The feet of a scissor lift swing on pins that stand out of the ends of two aluminium beams. Design that pin; four go into each lift, 6,000 a year. Datum: the shoulder against which the foot runs.

- Beam: a reamed seat 14 mm in diameter and 26 mm deep. The beam's end face lies 0.4 mm behind the datum.
- Foot: a steel link with a flanged, PTFE-lined bush, bore 12 mm, 9 mm long in all.
- The foot must turn freely, with less than 1 mm of end play, and must not come off.
- Load across the pin, at the bush: 3 kN at each lift, 5 kN at the drive's limit.
- The pin must never work loose in the aluminium.
- No grease.

At 5 kN, with the load about 4.9 mm from the shoulder, the pin bends with 24 Nm. The 12 mm journal, less its threaded hole, then sees about 153 MPa, and 92 MPa at an ordinary lift. Turned 42CrMo4 bears that repeatedly.

The seat is ground to 14.03 mm for a press fit in the 14 mm hole. It is 24 mm long, nearly five times the load's lever, which keeps the pressure on the aluminium low. A reduced lead-in at the back starts it straight.

The step from 14 to 12 mm forms the shoulder. The journal is ground to 11.99 mm, since a dry liner needs a smooth, true surface. It is 9.7 mm long for the 9 mm bush, which gives 0.7 mm of end play. An M6 thread in its end takes a screw and washer that keep the foot on.

The part in CadQuery (millimetres):

```python
"""Beam pin."""

import cadquery as cq

PITCH = {3: 0.5, 4: 0.7, 5: 0.8, 6: 1.0, 8: 1.25}
THREAD_L = {3: 9, 4: 9, 5: 13, 6: 12}
PRESS = 0.03
JOURNAL_PLAY = 0.01
LEAD_IN = 0.5
EDGE_BREAK = 0.3
SEAT_D = 14
PIN_D = 12
JOURNAL_L = 9.7
PIN_SEAT_L = 24


def drilled(d, depth):
    """Blind hole with the drill's point, down from the origin."""
    return turned((0, 0), (0, -depth - 0.3 * d), (d / 2, -depth), (d / 2, 0))


def tapped(d, depth=None):
    """Blind thread, drilled three pitches deeper."""
    depth = depth or THREAD_L[d]
    thread = cq.Workplane("XY").circle(d / 2).extrude(-depth)
    return thread.union(drilled(d - PITCH[d], depth + 3 * PITCH[d]))


def turned(*profile):
    """Round piece about z, from (radius, z) points."""
    return cq.Workplane("XZ").polyline(profile).close().revolve(360, (0, 0), (0, 1))


def journal(shoulder, stock=0, length=JOURNAL_L):
    """Half section of a shaft's end, from its shoulder outward, with so much stock for grinding."""
    r, end = (PIN_D - JOURNAL_PLAY) / 2, shoulder + length
    return [((SEAT_D + PRESS) / 2 + stock, shoulder - EDGE_BREAK - 2 * stock), ((SEAT_D + PRESS - EDGE_BREAK) / 2, shoulder),
            (r + stock, shoulder), (r + stock, end - LEAD_IN - stock), (r - LEAD_IN, end)]


r = (SEAT_D + PRESS) / 2
pin = turned((0, -PIN_SEAT_L), (r - LEAD_IN, -PIN_SEAT_L), (r, 1.5 - PIN_SEAT_L), *journal(0), (0, JOURNAL_L))
pin = pin.cut(tapped(6).translate((0, 0, JOURNAL_L)))

result = pin
```
